The hub of a wafer robot turns on top of a column at up to 360°/s. Design its outer drum. It hangs from the hub plate, keeps particles inside, and carries a sensor box.

Heights count from the underside of the plate's rim, angles from the reach direction:
- Hub plate: 123.9 mm across, rim from 0 to 8, four M3 threads on a 116 mm circle at 45°.
- Column head, which doesn't turn: 104 mm across, from -21 to -2.
- Collar below: comes up to -27 where the lift meets its buffers, which then give a few mm. The arm's skirt turns above 8.7.
- Sensor tray at 0°: a tab 28 mm wide, from -11.5 to -6.5, starting 53 mm from the axis. It has M3 threads at 57.5 mm, and at 56.8 mm with 9 mm to each side.
- Two leads, 3 and 2.4 mm thick, leave the plate at 0°, at height 4.5, on the middle and 5.4 mm to its right.

The box weighs about 0.25 kg. Yearly need: 200.

A 105 mm bore round the 104 mm head leaves a gap of 0.5 mm. The drum reaches down to -20, so this gap is 18 mm long and works as a labyrinth with nothing rubbing. The collar is still 7 mm away, which leaves the buffers room to give.

Above, the bore widens to 124 mm and takes the plate, which rests on a 9.5 mm wide seat. The outside is 131 mm. That makes the lower wall 13 mm thick, enough for the four long screws and their countersunk heads, and leaves a 3.5 mm rim round the plate.

The tray's tab enters through a slot 5.2 mm high. Three screws from the seat pull it up against the slot's roof, so the 0.2 mm of play lies below and does no harm. Their heads are sunk and vanish under the plate. A second slot in the rim, 4.5 mm high, lets out both leads.

Left open, these two slots would let particles out. The tab's slot has round ends, which reach 2.6 mm past the tab on each side and leave only 4.5 mm of the labyrinth above them, and the leads don't fill theirs. So once tray and leads are in place, and before the box gets its cover, both slots are closed from outside with a low-outgassing sealant, all round the tab and the leads. In the tab's slot it fills only the outer 5 mm of the 13 mm wall, so that none reaches the column head. Whenever the tray or a lead is changed, the sealant is cut out and renewed.

The drum is turned from 6061 tube, countersunk from both sides, slotted, and anodised.

The part in build123d (millimetres):

```python
"""Hub drum. Its z counts from its lower end, so the underside of the plate's rim lies at 20; x is the reach direction.

The heights among the constants count from the underside of the robot's base."""

import math
from functools import cache
from build123d import *

CLEAR = {2.5: 2.9, 3: 3.4, 4: 4.5, 5: 5.5, 6: 6.6, 8: 9}
SINK = 2.24  # head of ISO 10642, in diameters
BREAK = 0.3  # lead-in on turned edges
HUB_D, HUB_BORE, HUB_Z, HUB_TOP, HUB_CIRCLE = 131, 105, 580, 608, 116
HUB_PLATE_D = 124
HUB_PLATE_Z = 600
HUB_CABLE_Z = 604.5
HUB_CABLE_D = 4.5
SHOULDER_CIRCLE = 78
REACH_HOME = -121
REACH_SENSOR_ANGLE = -8
BOX_Z = 588.5
TRAY_T = 5
TAB_W = 28
TAB_HOLES = ((56.8, -9), (57.5, 0), (56.8, 9))
UP = (0, 0, 1)
DOWN = (0, 0, -1)
ON_FLOOR = (Align.CENTER, Align.CENTER, Align.MIN)
CUT = Mode.SUBTRACT


def polar(r, angle):
    return r * math.cos(math.radians(angle)), r * math.sin(math.radians(angle))


def ring(circle, count, start=0.0):
    return [polar(circle / 2, start + 360 * k / count) for k in range(count)]


def spread(circle, angles):
    return [polar(circle / 2, a) for a in angles]


def level(points, z, dx=0):
    """Places in plan, at a height."""
    return [(x + dx, y, z) for x, y in points]


def drill(points, way, d, depth):
    with Locations(*[Plane(p, z_dir=way) for p in points]):
        Cylinder(d / 2, depth, align=ON_FLOOR, mode=CUT)


def countersink(points, way, m, depth):
    """For ISO 10642 heads."""
    drill(points, way, CLEAR[m], depth)
    with Locations(*[Plane(p, z_dir=way) for p in points]):
        Cone(SINK * m / 2, m / 2, (SINK - 1) * m / 2, align=ON_FLOOR, mode=CUT)


def turned(*steps, edge=BREAK):
    """Half section through (diameter, z) corners, anticlockwise, with its square outside corners broken."""
    points, out = [Vector(d / 2, z) for d, z in steps], []
    for a, p, b in zip(points[-1:] + points, points, points[1:] + points[:1]):
        u, v = p - a, b - p
        broken = edge and p.X > 0 and u.normalized().cross(v.normalized()).Z > 0.99 and min(u.length, v.length) > 3 * edge
        out += [p - u.normalized() * edge, p + v.normalized() * edge] if broken else [p]
    return Plane.XZ * Face(Wire.make_polygon(out))


REACH_SENSOR_AT, MAGNET_AT = spread(SHOULDER_CIRCLE, (REACH_SENSOR_ANGLE, REACH_SENSOR_ANGLE - REACH_HOME))
HUB_HOLES = ring(HUB_CIRCLE, 4, 45)


@cache
def make_hub_drum():
    height, seat = HUB_TOP - HUB_Z, HUB_PLATE_Z - HUB_Z
    with BuildPart() as drum:
        revolve(turned((HUB_BORE, 0), (HUB_D, 0), (HUB_D, height), (HUB_PLATE_D, height), (HUB_PLATE_D, seat), (HUB_BORE, seat), edge=0.5))
        countersink(level(HUB_HOLES, 0), UP, 3, seat)
        with BuildSketch(Plane.YZ):  # takes the sensor tray's tab, and is sealed round it from outside
            with Locations((0, BOX_Z - HUB_Z + TRAY_T / 2 - 0.1)):
                SlotCenterToCenter(TAB_W, TRAY_T + 0.2)
        extrude(amount=HUB_D, mode=CUT)
        countersink(level(TAB_HOLES, seat), DOWN, 3, HUB_PLATE_Z - BOX_Z - TRAY_T / 2)
        with BuildSketch(Plane.YZ):  # sensor cable and the reach switch's lead, sealed in likewise
            with Locations((REACH_SENSOR_AT[1] / 2, HUB_CABLE_Z - HUB_Z)):
                SlotCenterToCenter(-REACH_SENSOR_AT[1], HUB_CABLE_D)
        extrude(amount=HUB_D, mode=CUT)
    return drum.part


result = make_hub_drum()
```
